- Pulls two ends of a high-purity gas line together on a flat metal gasket, in a wall-mounted regulator panel.
- Datum: the tip of the sealing bead on the welded gland; plus is toward the mating end.
- The gland has a 20.1 mm collar from −4.8 to −3.3 mm. Behind it come a 15.2 mm neck and a 12.7 mm tube.
- The mating end has a 7/8-14 thread (22.23 × 1.814 mm) from +5.4 to +16.6 mm, and a shoulder at +19.6 mm.
- The gasket is 19.8 mm across and lies from −0.05 to +0.65 mm.
- On regulators, a body face stands at −37 mm. The nut must still slide back far enough to bare the bead.
- 10 bar supply, 15 bar proof. Each joint is checked with helium to 1 × 10⁻⁸ mbar l/s.
- Clean room, wiped with alcohol; 480 a year.

The nut must pull on the gland's collar without touching the gas, and let a leak at the gasket show. Gas asks little of it: at proof pressure the 14.5 mm bead sees 1.5 × π × 14.5² / 4 = 248 N.

I turn it from 27 mm hexagon bar in stainless 316, so the spanner flats come with the bar. Left bare, it can gall on the collar and the mating thread, which are stainless too, and seize before the gasket is clamped. So I have its thread and shoulder silver-plated, about 5 µm thick, before it is fitted; the silver stays outside the gas. It takes 4 × 0.005 = 0.02 mm off the thread's pitch diameter, so the thread is gauged after plating. A 15.5 mm hole at the back clears the neck by 0.15 mm a side and leaves a shoulder for the collar to bear on. Ahead of it, a 20.4 mm bore clears collar and gasket.

The thread runs to +14.2 mm. It overlaps the mating thread by 8.8 mm, nearly five turns, and stops 5.4 mm short of the shoulder, so the gasket is always clamped first.

At 22.4 mm long, the nut can retreat until its mouth is 14.6 mm behind the bead. Two 1.6 mm cross holes level with the gasket let helium in or out for the leak test.

The part in build123d (millimetres):

```python
"""Large female nut.

Its thread and shoulder are silver-plated, about 0.005 thick, against galling; the plating is not drawn.
"""

import math
from types import SimpleNamespace as Sizes
from build123d import *

LARGE_TUBE = Sizes(d=12.7, wall=0.9, bend=38)  # 1/2 x 0.035 inch
GLAND_HEAD = 3.3
GLAND_COLLAR = 4.8
LEAK_HOLE = 1.6
LARGE_SEAL = Sizes(name="face seal 1/2", tube=LARGE_TUBE, thread=Sizes(d=22.23, p=1.814), bore=10.2, bead=14.5, head=18.8, collar=20.1, core=20.4, neck=15.2, nose=19.4,
                   male=19, relief=3, male_af=23.81, male_hexagon=7.5, female=14.2, af=27, nut=22.4, back_bore=15.5, gasket=(19.8, 11.2),
                   gland=37, port_gland=30, block=18, run=22.5)
UPWARD = Rot(-90, 0, 0)


def half_section(*points):
    """Half section of a turned piece, from (diameter, z) pairs."""
    with BuildSketch(Plane.XZ) as half:
        Polygon(*[(d / 2, z) for d, z in points], align=None)
    return half.sketch


def barrel(d, z0, z1, mode=Mode.ADD):
    with Locations((0, 0, (z0 + z1) / 2)):
        Cylinder(d / 2, abs(z1 - z0), mode=mode)


def bore(d, z0, z1):
    barrel(d, z0, z1, Mode.SUBTRACT)


def hexagon(af, z0, z1):
    """A hexagon with its corners turned off at 30 degrees."""
    over = 1.2 * af
    lead = (over - af) / 2 * math.tan(math.radians(30))
    with BuildPart(mode=Mode.PRIVATE) as nut:
        with BuildSketch(Plane.XY.offset(z0)):
            RegularPolygon(af / 2, 6, major_radius=False)
        extrude(amount=z1 - z0)
        revolve(half_section((0, z0), (af - 0.1, z0), (over, z0 + lead), (over, z1 - lead), (af - 0.1, z1), (0, z1)), mode=Mode.INTERSECT)
    add(nut.part)


seal = LARGE_SEAL

back = seal.female - seal.nut
with BuildPart() as nut:
    hexagon(seal.af, back, seal.female)
    bore(seal.back_bore, back, seal.female)
    bore(seal.core, -GLAND_COLLAR, seal.female)
    bore(seal.thread.d, GLAND_HEAD, seal.female)
    with Locations(Rot(0, 0, 60) * UPWARD):
        bore(LEAK_HOLE, -seal.af, seal.af)

result = nut.part
```
